- One of three planets in the fast first stage of a servo gearhead; 7,500 a year.
- It meshes with an 18-tooth sun and a standing 90-tooth ring, module 0.5 and 20°, at 13.5 mm from the sun's axis.
- It turns on a hardened 6 mm pin (h5) through a needle cage 6 × 9 × 8 mm.
- A bronze thrust washer, 12 mm across and 1.5 mm thick, belongs at each end. The two must keep the needles in while the planet is handled.
- The carrier's window is 11.7 mm high and 22 mm wide. Planet and washers together need about 0.5 mm of end play in it.
- Load: 195 N at each mesh, so 390 N on the pin. Speed on the pin: up to 2,300 rpm, in grease.

The centre distance and the two mating gears fix 36 teeth, 19 mm across the tips. What remains is how the gear holds its bearing.

The needles run directly in the bore, without an outer ring. The part is therefore 16MnCr5, hobbed and case-hardened, with the bore ground to 9.02 mm. That leaves the needles 0.02 mm of play, which also adds to the gearhead's backlash.

Each end has a seat of 11.97 mm, 0.9 mm deep, into which a washer is pressed. The race between them is 8.2 mm long for the 8 mm cage. Each washer stands 0.6 mm out, so the carrier rubs on bronze and never on the teeth. With a 10 mm wide gear the set measures 11.2 mm and keeps 0.5 mm in the window.

At the washer seats 2.4 mm of steel is left under the tooth root. Chamfers of 0.5 mm on the teeth's ends help them into the ring.

The model, in CadQuery:

```python
"""Input planet."""

from math import acos, cos, degrees, pi, radians, sin, tan
import cadquery as cq

LIGHT_PRESS = 0.03
MODULE, PRESSURE_ANGLE, BACKLASH, TOOTH_LEAD = 0.5, 20, 0.012, 0.5  # backlash of each wheel as hobbed; chamfer of the teeth's ends
PLANET_TEETH = 36
PLANET1_W = 10
PIN1_D = 6
THRUST1_D = 12
THRUST1_T = 1.5
NEEDLE_D = 1.5
NEEDLE_PLAY = 0.02
THRUST_OUT = 0.6
SEAT_CHAMFER = 0.15


def polar(r, angle):
    return r * cos(radians(angle)), r * sin(radians(angle))


def turned(points):
    """A turned piece about Z, from the (radius, z) points of its half section."""
    return cq.Workplane("XZ").polyline(points).close().revolve(360, (0, 0, 0), (0, 1, 0))


def flank(teeth, root, tip, thinner):
    """Points (radius, half the tooth's angle) up an involute flank."""
    pitch = MODULE * teeth / 2
    base = pitch * cos(radians(PRESSURE_ANGLE))
    involute = lambda r: tan(acos(min(base / r, 1))) - acos(min(base / r, 1))
    start = max(root, base)
    radii = [start + (tip - start) * share for share in (0, 0.15, 0.4, 0.7, 1)]
    return [(r, degrees((pi * MODULE / 2 - thinner) / (2 * pitch) + involute(pitch) - involute(r))) for r in radii]


def toothed(teeth):
    """A wheel's outline, with one tooth on +X."""
    root = MODULE * (teeth / 2 - 1.25)
    side = flank(teeth, root, MODULE * (teeth / 2 + 1), BACKLASH)
    (start, foot), (tip, land), step = side[0], side[-1], 360 / teeth
    outline = cq.Workplane("XY").moveTo(*polar(root, -foot))
    for at in (k * step for k in range(teeth)):
        outline = (
            outline.lineTo(*polar(start, at - foot))
            .spline([polar(r, at - a) for r, a in side[1:]], includeCurrent=True)
            .threePointArc(polar(tip, at), polar(tip, at + land))
            .spline([polar(r, at + a) for r, a in side[-2::-1]], includeCurrent=True)
            .lineTo(*polar(root, at + foot))
            .threePointArc(polar(root, at + step / 2), polar(root, at + step - foot))
        )
    return outline.close()


def tooth_leads(teeth, width):
    """The two rings that the chamfers take off the teeth's ends."""
    tip, c = MODULE * (teeth + 2) / 2, TOOTH_LEAD
    return [turned([(tip - c, z), (tip + c, z), (tip + c, z + 2 * s * c)]) for z, s in ((0, 1), (width, -1))]


def planet_bore(width, pin, washer_d, washer_t):
    """The needles' race, between the seats of the two thrust washers that shut the cage in."""
    race = (pin + 2 * NEEDLE_D + NEEDLE_PLAY) / 2
    seat = (washer_d - LIGHT_PRESS) / 2
    depth, c = washer_t - THRUST_OUT, SEAT_CHAMFER
    return turned([
        (0, 0),
        (seat + c, 0),
        (seat, c),
        (seat, depth),
        (race, depth),
        (race, width - depth),
        (seat, width - depth),
        (seat, width - c),
        (seat + c, width),
        (0, width),
    ])


wheel = toothed(PLANET_TEETH).extrude(PLANET1_W)
wheel = wheel.cut(planet_bore(PLANET1_W, PIN1_D, THRUST1_D, THRUST1_T))
for lead in tooth_leads(PLANET_TEETH, PLANET1_W):
    wheel = wheel.cut(lead)

result = wheel
```
